- Job: the fixed half of a robot elbow's end stop. A lug on the neighbouring link swings round the joint and strikes it at either end of the travel.
- It sits on the flange of a reducer, 154 mm across. Datum: the flange's face and the joint's axis.
- Inside it stands a boss of 57 mm radius; outside, a wall turns past at 82 mm radius. A floor turns past 23 mm above the flange.
- On a 68 mm radius the flange offers two M8 screw places at ±22.5° and two hardened 8 mm dowels at ±7°, standing 12 mm proud.
- Buffer pads, 20 mm radially, 18 mm high and 15 mm thick, go on both ends. Their struck faces lie at ±44°, and the lug reaches down to 2 mm above the flange.
- Blow: taken as 10 kN at 68 mm radius.
- 600 a year.

The room is a slice of a ring, so the piece is one too: 58.5 to 80 mm in radius, clear of the boss by 1.5 mm and of the turning wall by 2 mm. I cut it by plasma from 20 mm S235 plate, then drill, counterbore and ream it. Twenty millimetres backs the full height of the pads and passes 3 mm under the turning floor.

The ends are flat and set back 15 mm from the ±44° faces, which is the pads' thickness.

M8 heads on top would stand 28 mm high and strike that floor, so they sink into 14 mm counterbores, 10 mm deep.

The screws only hold the piece down. Their holes have 1 mm of play, while the dowel holes are reamed to 8.1 mm, so the dowels meet the blow first. They stand only 16.6 mm apart, and the blow passes 19.5 mm to one side of the point midway between them. Besides 5 kN each, they therefore carry a couple of 195 N m, which puts another 11.7 kN on each. Added by direction, that makes nearly 16 kN on the pin nearer the blow. Over 50 mm² this is about 310 MPa in shear, less than half of what hardened pins bear. On the 12 mm that the pin reaches into the plate it presses with some 165 MPa, below the 225 MPa at which S235 of this thickness yields.

The model, in build123d:

```python
"""Small stop dog."""

import math
from collections import namedtuple
from build123d import *

STOCK = 3
LEAD = 0.5
PITCH = {3: 0.5, 4: 0.7, 5: 0.8, 6: 1, 8: 1.25, 10: 1.5, 12: 1.75, 16: 1.5, 18: 1}  # the last two are fine threads
CLEAR = {3: 3.4, 4: 4.5, 5: 5.5, 6: 6.6, 8: 9, 10: 11, 12: 13}
EDGE_BREAK = 0.3  # of cut edges that a hand meets
Cycloid = namedtuple("Cycloid", "torque d circle body output out_circle out_screw shaft in_circle in_screw tube seal module wheel pinion face motor grams")
SMALL = Cycloid(200, 154, 136, 120, 104, 80, 8, 54, 44, 4, 30, 42, 1.25, 70, 26, 12, 53, 6100)
DOG_PLAY = 0.1  # of the dowels in a dog: they take the blow, and needn't locate it
SMALL_PAD = (20, 18, 15)
DOG_HALF = 44
DOG_THICK = 20
DOG_GRIP = 10
WAYS = {"+X": Vector(1, 0, 0), "-X": Vector(-1, 0, 0), "+Y": Vector(0, 1, 0), "-Y": Vector(0, -1, 0), "+Z": Vector(0, 0, 1), "-Z": Vector(0, 0, -1)}
DRILL_POINT = math.tan(math.radians(20))
Cut = namedtuple("Cut", "name kind out level spots d depth", defaults=(0, 2 * STOCK))


def sign(out):
    return 1 if out[0] == "+" else -1


def point(out, level, spot=(0, 0)):
    k = "XYZ".index(out[1])
    return Vector(*spot[:k], level, *spot[k:])


def site(out, level, spot=(0, 0), turn=0):
    """A place on a face: z points out of it, and x lies at the angle turn among the spots."""
    return Location(Plane(point(out, level, spot), point(out, 0, polar(1, turn)), WAYS[out]))


def polar(r, angle, about=(0, 0)):
    return about[0] + r * math.cos(math.radians(angle)), about[1] + r * math.sin(math.radians(angle))


def sector(inner, outer, start, end, back=0, r=2):
    """The outline of a piece of a ring between two angles; its ends are set back from them."""
    corner = lambda radius, angle, way: (*polar(radius, angle + way * math.degrees(math.asin((r + back) / radius))), r)
    near, far = inner + r + 0.02, outer - r + 0.02
    return [corner(near, start, 1), corner(far, start, 1), (0, 0, outer), corner(far, end, -1), corner(near, end, -1), (0, 0, -inner)]


def tangents(circles):
    """The outward direction, in degrees, of the straight that leaves each circle."""
    pairs = zip(circles, circles[1:] + circles[:1])
    return [math.degrees(math.atan2(b[1] - a[1], b[0] - a[0]) - math.acos((a[2] - b[2]) / math.dist(a[:2], b[:2]))) for a, b in pairs if a != b]


def outline(circles):
    """The sketch inside a string drawn round the circles."""
    normals = tangents(circles)
    with BuildSketch() as sketch:
        if not normals:
            with Locations(circles[0][:2]):
                Circle(circles[0][2])
        else:
            with BuildLine():
                for k, (u, v, r) in enumerate(circles):
                    come, go, following = normals[k - 1], normals[k], circles[(k + 1) % len(circles)]
                    arc = (go - come) % 360 if r > 0 else -((come - go) % 360)
                    if r:
                        ThreePointArc(*(polar(r, come + arc * f, (u, v)) for f in (0, 0.5, 1)))
                    Line(polar(r, go, (u, v)), polar(following[2], go, following[:2]))
            make_face()
    return sketch.sketch


def laid(circles, axis, level):
    plane = {"X": Plane.YZ.offset(level), "Y": Plane.XZ.offset(-level), "Z": Plane.XY.offset(level)}[axis]
    return (plane * outline(circles)).face()


def slab(circles, start, end, axis="Y"):
    with BuildPart() as part:
        extrude(laid(circles, axis, start), abs(end - start), WAYS["+" + axis] * math.copysign(1, end - start))
    return part.part


def turned(profile, place=Location()):
    """A body of revolution about z through the corners (radius, z), or (radius, z, chamfer)."""
    with BuildPart() as part:
        with BuildSketch(Plane(place * Location(Plane.XZ))):
            with BuildLine():
                Polyline(*chamfered(profile), close=True)
            make_face()
        revolve(axis=Axis.Z.located(place))
    return part.part


def chamfered(profile):
    corners = []
    for k, (r, z, *size) in enumerate(profile):
        for other in (profile[k - 1], profile[(k + 1) % len(profile)]) if size else (None,):
            f = size[0] / math.dist((r, z), other[:2]) if size else 0
            corners.append((r + f * (other[0] - r), z + f * (other[1] - z)) if size else (r, z))
    return corners


def sleeve(bore, d, start, end):
    return [(bore / 2, start), (d / 2, start), (d / 2, end), (bore / 2, end)]


def tap_drill(cut):
    """Diameter and depth of the hole under a thread."""
    return round(cut.d - PITCH[cut.d] + 0.01, 1), cut.depth + 2 * PITCH[cut.d]


def cutters(cuts):
    """The metal that the features take away."""
    solids = []
    for cut in cuts:
        r, way = cut.d / 2, sign(cut.out)
        if cut.kind in ("face", "pocket"):
            solids.append(slab(cut.spots, cut.level, cut.level + way * cut.depth * (1 if cut.kind == "face" else -1), cut.out[1]))
            continue
        if cut.kind == "back":
            solids.append(turned(sleeve(cut.d, 2 * cut.d, -cut.depth, 0), site(cut.out, cut.level)))
            continue
        wall = [(r, -cut.depth), (r, 0)]
        if cut.kind == "tap":
            core, deep = tap_drill(cut)
            wall = [(core / 2, -deep), (core / 2, -cut.depth), *wall]
        if cut.kind == "ream":
            wall = [(r - 0.1, -cut.depth - 1), (r - 0.1, -cut.depth), *wall]
        if cut.kind == "bore":
            wall = [(r, -cut.depth), (r, -LEAD), (r + LEAD, 0)]
        cone = wall[0][0] * DRILL_POINT * (cut.kind in ("drill", "ream", "tap"))
        tool = turned([(0, wall[0][1] - cone), *wall, (0, 0)])
        solids += [site(cut.out, cut.level, spot) * tool for spot in cut.spots]
    return solids


def machined(blank, cuts):
    with BuildPart() as part:
        add(blank)
        for cut in cuts:
            add(cutters([cut]), mode=Mode.SUBTRACT)
    return part.part


Sheet = namedtuple("Sheet", "thick base holes flanges cuts", defaults=((), ()))


def bend_span(sheet, flange):
    """Where a bend begins and ends along x, and the side of the base on which it lies."""
    ends = [u for u, v, r in flange.side if abs(v - 2 * sheet.thick) < 1e-6]
    return min(ends), max(ends), 1 if flange.y > max(v for _, v, _ in sheet.base) else -1


def edges_broken(leaf, normal, at_bend):
    """A flat part of a bent piece, its free edges broken on both sides."""
    with BuildPart() as part:
        add(leaf)
        chamfer([edge for edge in part.faces().filter_by(normal).edges() if not at_bend(edge.center())], EDGE_BREAK)
    return part.part


DOG_RADII, DOG_SCREWS, DOG_DOWELS = (SMALL.output / 2 + 6.5, SMALL.d / 2 + 3), *([polar(SMALL.circle / 2, way * angle) for way in (-1, 1)] for angle in (22.5, 7))
SMALL_DOG = Sheet(DOG_THICK, sector(*DOG_RADII, -DOG_HALF, DOG_HALF, SMALL_PAD[2]), [], cuts=[  # it lies on the reducer's flange, and the dowels take the blow
    Cut("screw heads", "recess", "+Z", DOG_THICK, DOG_SCREWS, 14, DOG_THICK - DOG_GRIP),
    Cut("screws", "drill", "+Z", DOG_GRIP, DOG_SCREWS, CLEAR[8], DOG_GRIP + 0.5),
    Cut("dowels", "ream", "+Z", DOG_THICK, DOG_DOWELS, 8 + DOG_PLAY, DOG_THICK + 0.5)])
sheet = SMALL_DOG
brushed = False

t = sheet.thick
with BuildPart() as part:
    base = slab(sheet.base, 0, t, "Z")
    add(edges_broken(base, Axis.Z, lambda spot: any(abs(spot.Y - flange.y) < 3 * t for flange in sheet.flanges)) if brushed else base)
    for hole in sheet.holes:
        add(slab(hole, 0, t, "Z"), mode=Mode.SUBTRACT)
    for flange in sheet.flanges:
        start, end, way = bend_span(sheet, flange)
        with BuildSketch(Plane.YZ.offset(start)):
            with Locations((flange.y - way * 2 * t, 2 * t)):
                Circle(2 * t)
                Circle(t, mode=Mode.SUBTRACT)
                Rectangle(2 * t, 2 * t, align=(Align.MIN if way > 0 else Align.MAX, Align.MAX), mode=Mode.INTERSECT)
        extrude(amount=end - start)
        wall = slab(flange.side, flange.y, flange.y - way * t)
        add(edges_broken(wall, Axis.Y, lambda spot: spot.Z < 3 * t) if brushed else wall)
        for hole in flange.holes:
            add(slab(hole, flange.y, flange.y - way * t), mode=Mode.SUBTRACT)

result = machined(part.part, sheet.cuts)
```
